- The owner turns it to set a robotic mower's cutting height, often with wet or gloved fingers, and reads the setting from it.
- z counts upward from the deck's surface, on the knob's axis, in mm.
- Well in the deck: 59 across, 5 deep. Nine scale marks lie round it at 33 radius, over 300°.
- Spindle: steel, 8 across, knurled, ending at z 10. A flat 2.5 from its axis runs down from its end for 14.5. The knob must stay on it for good and point the right way.
- An O-ring, 8 x 2, seals the spindle. It lies in an open pocket in the well's floor, 11.3 across and 2.7 deep.
- Behind, a console starts 37 from the axis. At both sides, covers rise to z 14 from 54 outward.
- Torque: up to 1 N·m against the end stops.
- Full sun, rain, hosing.
- 20,000 a year.

Gloved fingers need a bar to hold, not a smooth rim. On a 58 mm disc stands a grip 52 mm long, 13 mm wide and 15 mm high. At 1 N·m the fingers push with about 20 N at its ends. A slot in the top of one end is the pointer.

The disc sits in the well with 0.5 mm all round and below. I mould the knob in ASA for the sun. Its underside is hollowed, and two pockets in the grip leave walls of about 2.7 mm, so the top doesn't sink over them as it cools. Between them, over the bore, it is 5 mm thick and will sink a little, which spoils neither the grip nor the pointer.

The bore tapers from 8.0 to 7.75 mm and is pressed on the spindle's knurl, with no screw to rust or lose. Its flat sets the pointer to the scale and takes the torque: 1 N·m puts about 480 N on half the flat, some 11 MPa. The bore ends at z 10 and is closed above, so no rain gets in through the knob. Rain does run past the disc into the well, and there the O-ring keeps it from following the spindle down. The boss round the bore, 14 mm across, covers the ring's pocket and keeps the ring in.

The model, in FreeCAD:

```python
"""Height knob. z = 0 is the deck. Its bore grips the spindle's knurl, and the flat sets the pointer."""

import math
import FreeCAD as App
import Part
from FreeCAD import Vector

DRAFT = 1
SIDES = (1, -1)
DECK_Z = 204
KNOB_D = 58
SPINDLE_D = 8
SPINDLE_Z = (116, 214)
SPINDLE_FLAT = (2.5, 14.5)


def lean(length, degrees=DRAFT):
    return abs(length) * math.tan(math.radians(degrees))


def oblong(x, y, z, length, width, r, inset=0):
    """A closed wire of lines and corner arcs, moved inward by the inset."""
    dx, dy, r = length / 2 - r, width / 2 - r, r - inset
    bends = []
    for i, j, start in ((-1, -1, 180), (1, -1, 270), (1, 1, 0), (-1, 1, 90)):
        centre = Vector(x + i * dx, y + j * dy, z)
        angles = [math.radians(start + turn) for turn in (0, 45, 90)]
        bends.append([centre + Vector(r * math.cos(a), r * math.sin(a), 0) for a in angles])
    edges = []
    for k, bend in enumerate(bends):
        edges.append(Part.Arc(*bend).toShape())
        edges.append(Part.LineSegment(bend[-1], bends[(k + 1) % 4][0]).toShape())
    return Part.Wire(edges)


def tiers(*wires):
    """A ruled loft through level outlines."""
    return Part.makeLoft(list(wires), True, True)


def across(corners, x0, x1):
    """A side profile (y, z) drawn out along x."""
    points = [Vector(x0, y, z) for y, z in corners]
    return Part.Face(Part.makePolygon(points + points[:1])).extrude(Vector(x1 - x0, 0, 0))


def post(x, y, root, tip, d, draft=DRAFT):
    """A drafted boss or core pin, d across at its tip."""
    return Part.makeCone(d / 2 + lean(tip - root, draft), d / 2, tip - root, Vector(x, y, root))


KNOB_FOOT, KNOB_BORE = -4.5, (SPINDLE_D - 0.25, SPINDLE_Z[1] - DECK_Z)  # the bore's floor: size and height


def d_hole(mouth, floor, d, draft=0.55):
    """A blind hole for the spindle, with its flat and a lead-in."""
    flat = SPINDLE_FLAT[0] + 0.05
    side = [(-d, floor), (flat, floor), (flat + lean(floor - mouth, draft), mouth + 1), (flat + 1, mouth), (-d, mouth)]
    pin = post(0, 0, mouth, floor, d, draft).fuse(post(0, 0, mouth, mouth + 1, d - 0.1, 35))
    return pin.common(across(side, -d, d))


top = 15
grip = (13, 52, 4)  # length, width, corner radius

knob = Part.makeCone(KNOB_D / 2, KNOB_D / 2 - 0.2, 0.5 - KNOB_FOOT, Vector(0, 0, KNOB_FOOT))
rim = [e for e in knob.Edges if isinstance(e.Curve, Part.Circle) and e.CenterOfMass.z > 0.4]
knob = knob.makeFillet(0.8, rim)
knob = knob.fuse(tiers(oblong(0, 0, 0, *grip), oblong(0, 0, top - 2, *grip, inset=0.4), oblong(0, 0, top, *grip, inset=2)))
knob = knob.removeSplitter()

# the hollow underside, around the hub
hollow = Part.makeCone(KNOB_D / 2 - 2.3, KNOB_D / 2 - 2.5, 3, Vector(0, 0, -5))
knob = knob.cut(hollow.cut(Part.makeCone(7, 7.2, 3, Vector(0, 0, -5))))

# the pockets in the grip
z0, z1 = -2.5, top - 2.6
for s in SIDES:
    pocket = (7.6, 16, 2)
    knob = knob.cut(tiers(oblong(0, s * 15, z0, *pocket), oblong(0, s * 15, z1, *pocket, inset=lean(z1 - z0, 1.5))))

knob = knob.cut(d_hole(KNOB_FOOT, KNOB_BORE[1], KNOB_BORE[0]))
knob = knob.cut(Part.makeBox(1, 8, 0.8, Vector(-0.5, -23, top - 0.4)))  # the pointer

result = knob.removeSplitter()
Part.show(result)
```
